Four of these parts hang a robot's brush deck on its frame and keep it level while it rises by 55 mm. In side view, the frame pivot and the deck pivot are 220 mm apart lengthwise at both ends of the lift; the deck pivot is then 27.5 mm above or below the other. Each pivot is a shoulder screw, 10 mm in diameter, with 10 mm between the mounting plate and the screw's head. Plastic bushes, 12 mm outside with a flange 1 mm thick, run on it. A second link works 60 mm above or below. An obstacle at the deck can load one link with 1,500 N lengthwise, either way. Water and grit are present. The yearly need is 480.

Length follows from the two end positions: the root of 220² + 27.5² is 221.7 mm between the holes. All four must agree or the deck tilts and jams. A reamer would only follow the laser's holes, so I have just the outline laser cut, and both 12 mm holes drilled and reamed in one jig, which sets their spacing. The bushes are pressed in.

For thickness I look at the screw. Of its 10 mm, the flange takes 1, and I want 1 of play so that grit doesn't bind the joint. That leaves 8 mm of S235.

A plain bar 28 wide with round ends has 8 mm of steel on each side of a hole. The load of 1,500 N on 2 x 8 x 8 = 128 mm² is 12 MPa. In compression the bar would buckle only at about 50 kN. The width also leaves more than 30 mm to the neighbouring link. Powder coating protects the faces.

CAD program (OpenSCAD, mm):

```openscad
// Deck link.

$fn = 192;

eps = 0.01;

HANGER_T = 8;
LINK_X = [-80, -300];
LIFT = 55;
LINK_LONG = norm([LINK_X[0] - LINK_X[1], LIFT / 2]);
LINK_W = 28;
PIN_D = 12;

// A cylinder at each place in the plan, from low to high.
module rods(places, d, low, high) {
    for (p = places)
        translate([p[0], p[1], low])
            cylinder(d = d, h = high - low);
}

ends = [[0, 0], [-LINK_LONG, 0]];

difference() {
    hull()
        rods(ends, LINK_W, 0, HANGER_T);
    rods(ends, PIN_D, -eps, HANGER_T + eps);
}
```
